Between the fixed and the server-side member of a rack slide runs a middle one, which carries the load when the server hangs in the aisle. Positions are from the front post's seat with the slide closed, heights from the server's side.

- 3 mm balls at height 4.2, in rows 16.9 mm (outside) and 11.4 mm (inside) off centre. With the slide closed, the outside ones sit in ball strips from 173 to 539, the inside ones in a cage from 232 to 474. Strips and cage roll along by half the stroke.
- Length: from 12 to 680.
- Above: a web at 8.7. From it hang 6 mm rivet tails down to 7.7, and two stop fins, 2.2 to 3.4 mm off centre, down to 7.0 with rear faces at 365. Stop against these after 280 mm.
- Below: a ball cage, up to 5.3 near the centre and 7.05 further out.
- At the inner member's full stroke, hold a leaf with its top at 5.0 by its 6.8 x 12 mm window, then at 28.5 to 40.5.
- A detent leaf is riveted below (2 mm rivets at 611.8 and 623.8); its 3.8 mm wide hump rises at 590.8.
- A front cap snaps in with 1.6 mm pegs at 23, 8.95 mm off centre.
- Bending on edge: 81 N·m. Indoor air; 100,000 a year.

Bending decides this part. One strip of 1.0 mm DC01, roll formed and zinc plated, folds down between the two ball rows on each side and up again, which gives four raceways and puts metal far from the centre. I estimate 514 mm³ on edge: 81,000 / 514 = 158 MPa, against a typical yield of about 220 MPa.

The rivet tails reach 7.7, below lands that top out at 8.4. So the floor between the lands is sunk to 6.6, which also clears the fins at 7.0.

Two fins bent up at 645 meet the fixed ones edge to edge after 280 mm. Two bent down at 30.5 to 40.5 reach 3.7, so they stand 1.3 mm deep in the leaf's window. All are 10 mm long and are punched flat, then bent once the cage is in. A 4.6 mm wide window lets the detent hump through. The cap's pegs get 2 mm holes, with 0.4 mm of room for scatter between moulded and rolled spacing. The second pair of holes, at 15.5, stays empty.

The model, in CadQuery:

```python
"""Middle rail."""

from math import atan2, cos, radians, tan
import cadquery as cq

BALL, BALL_Z, OUTER_ROW, INNER_ROW = 3, 4.2, 16.9, 11.4
GROOVE = BALL / 2 + 0.03  # the rolls' scatter is taken up by choosing from graded balls
MIDDLE_OUT = 280
STRIP_Y = 173
STRIP_L = 366
CAGE_Y = 232
CAGE_L = 242
OUTER_T = 1.2
OUTER_TOP = 9.9
LANCE_Y = 316
FIN_L = 10
STOP_Y = 365
MIDDLE_T, MIDDLE_Y, MIDDLE_L, MIDDLE_WRAP = 1, 12, 668, 30
LAND_TOP, FLOOR_TOP, FLOOR_X, LAND_X = 8.4, 6.6, 5.1, 6.4
PEG_X, PEG_YS, PEG_HOLE = 8.95, (15.5, 23), 2
WINDOW_W, WINDOW_Y, STEM_W, STEM_Y = 7, 29.5, 3, 18
FIN_X, LOCK_Y, LOCK_TIP = WINDOW_W / 2 - MIDDLE_T, WINDOW_Y + MIDDLE_T, 3.7
DETENT_Y = LANCE_Y - OUTER_T - 4 + MIDDLE_OUT
DETENT_W = 3.8
DETENT_RIVETS = (DETENT_Y + 21, DETENT_Y + 33)
DETENT_HOLE = 2.1


def apex(row, t, wrap, side):
    """The corner of a fold that makes a raceway on one side of a row of balls."""
    return row + side * (GROOVE + t / 2) / cos(radians(wrap)), BALL_Z, GROOVE


def flank(corner, lean, z, *radius):
    """The point at height z on a flank that leaves a raceway's corner, leaning outward by an angle."""
    return corner[0] + abs(z - BALL_Z) * tan(radians(lean)), z, *radius


FLOOR_Z = FLOOR_TOP - MIDDLE_T / 2
LAND_Z = LAND_TOP - MIDDLE_T / 2
race_in, race_out = apex(INNER_ROW, MIDDLE_T, MIDDLE_WRAP, 1), apex(OUTER_ROW, MIDDLE_T, MIDDLE_WRAP, -1)
rim = flank(race_out, MIDDLE_WRAP, 6.5, 0.6)
MIDDLE_FOLD = [(0, FLOOR_Z), (FLOOR_X, FLOOR_Z, 0.5), (LAND_X, LAND_Z, 0.5),
               flank(race_in, -MIDDLE_WRAP, LAND_Z, 0.5), race_in, flank(race_in, -MIDDLE_WRAP, 0.8, 0.5),
               flank(race_out, MIDDLE_WRAP, 0.8, 0.5), race_out, rim, (rim[0], LAND_TOP)]


def legs(fold, t):
    """Each straight of a fold: where it starts, its direction and length."""
    points = [cq.Vector(p[0], p[1]) for p in fold]
    ways = [(b - a).normalized() for a, b in zip(points, points[1:])]
    backs = [0]
    for a, b, p in zip(ways, ways[1:], fold[1:]):
        angle = atan2(a.cross(b).z, a.dot(b))
        backs.append((p[2] + t / 2) * tan(abs(angle) / 2))
    backs.append(0)
    return [(points[i] + way * backs[i], way, (points[i + 1] - points[i]).Length - backs[i] - backs[i + 1])
            for i, way in enumerate(ways)]


def bent(fold, t, start, end):
    """A strip of thickness t, bent to a fold in the XZ plane and reaching from start to end along the rail."""
    right, left = [], []
    for at, way, length in legs(fold, t):
        out = cq.Vector(-way.y, way.x) * (t / 2)
        for side, foot in ((right, at - out), (left, at + out)):
            tip = foot + way * length
            side += [(foot.x, foot.y), (tip.x, tip.y)]
    path = right + left[::-1]
    strip = cq.Workplane("XZ", origin=(0, start, 0)).moveTo(*path[0])
    for i, point in enumerate(path[1:], 1):
        # straights and bends take turns, but for the square end of the strip
        if i % 2 == 0 and i != len(right):
            strip = strip.tangentArcPoint(point, relative=False)
        else:
            strip = strip.lineTo(*point)
    return strip.close().extrude(start - end)


def fins(x, y, length, z, tip, t):
    """A pair of fins, at x to each side, bent along the rail so that a stop is struck on their edge."""
    fin = bent([(x + t + 0.2, z), (x, z, t / 2), (x, tip)], t, y, y + length)
    return fin, fin.mirror("YZ")


MIDDLE_END = MIDDLE_Y + MIDDLE_L
result = bent(MIDDLE_FOLD, MIDDLE_T, MIDDLE_Y, MIDDLE_END).mirror("YZ", union=True)

holes = (
    cq.Workplane("XY")
    .pushPoints([(side * PEG_X, y) for side in (-1, 1) for y in PEG_YS])
    .circle(PEG_HOLE / 2)
    .extrude(OUTER_TOP)
    .pushPoints([(0, y) for y in DETENT_RIVETS])
    .circle(DETENT_HOLE / 2)
    .extrude(OUTER_TOP)
)
detent_well = (
    cq.Workplane("XY", origin=(0, DETENT_Y + 1, 0))
    .rect(DETENT_W + 0.8, 14)
    .extrude(OUTER_TOP)
    .edges("|Z")
    .fillet(0.5)
)
result = result.cut(holes).cut(detent_well)

# the windows that the fins are bent from
for y in (LOCK_Y, STOP_Y + MIDDLE_OUT):
    window = (
        cq.Workplane("XY", origin=(0, y + FIN_L / 2, 0))
        .rect(WINDOW_W, FIN_L + 2 * MIDDLE_T)
        .extrude(OUTER_TOP)
    )
    result = result.cut(window)
stem = (
    cq.Workplane("XY", origin=(0, (STEM_Y + LOCK_Y) / 2, 0))
    .rect(STEM_W, LOCK_Y - STEM_Y)
    .extrude(OUTER_TOP)
)
result = result.cut(stem)

MIDDLE_LUGS = [
    *fins(FIN_X, LOCK_Y, FIN_L, FLOOR_Z, LOCK_TIP, MIDDLE_T),  # in the T window; take the lock leaf
    *fins(FIN_X, STOP_Y + MIDDLE_OUT, FIN_L, FLOOR_Z, LAND_TOP, MIDDLE_T),  # meet those of the outer rail
]
for lug in MIDDLE_LUGS:
    result = result.union(lug)

pips = [(INNER_ROW + GROOVE, CAGE_Y + CAGE_L),
        (OUTER_ROW - GROOVE, STRIP_Y + STRIP_L + MIDDLE_OUT / 2)]  # these take along a ball strip that lags
for x, y in pips:
    pip = cq.Workplane("YZ", origin=(x, y, BALL_Z)).circle(0.7).extrude(0.7, both=True)
    result = result.union(pip).union(pip.mirror("YZ"))
```
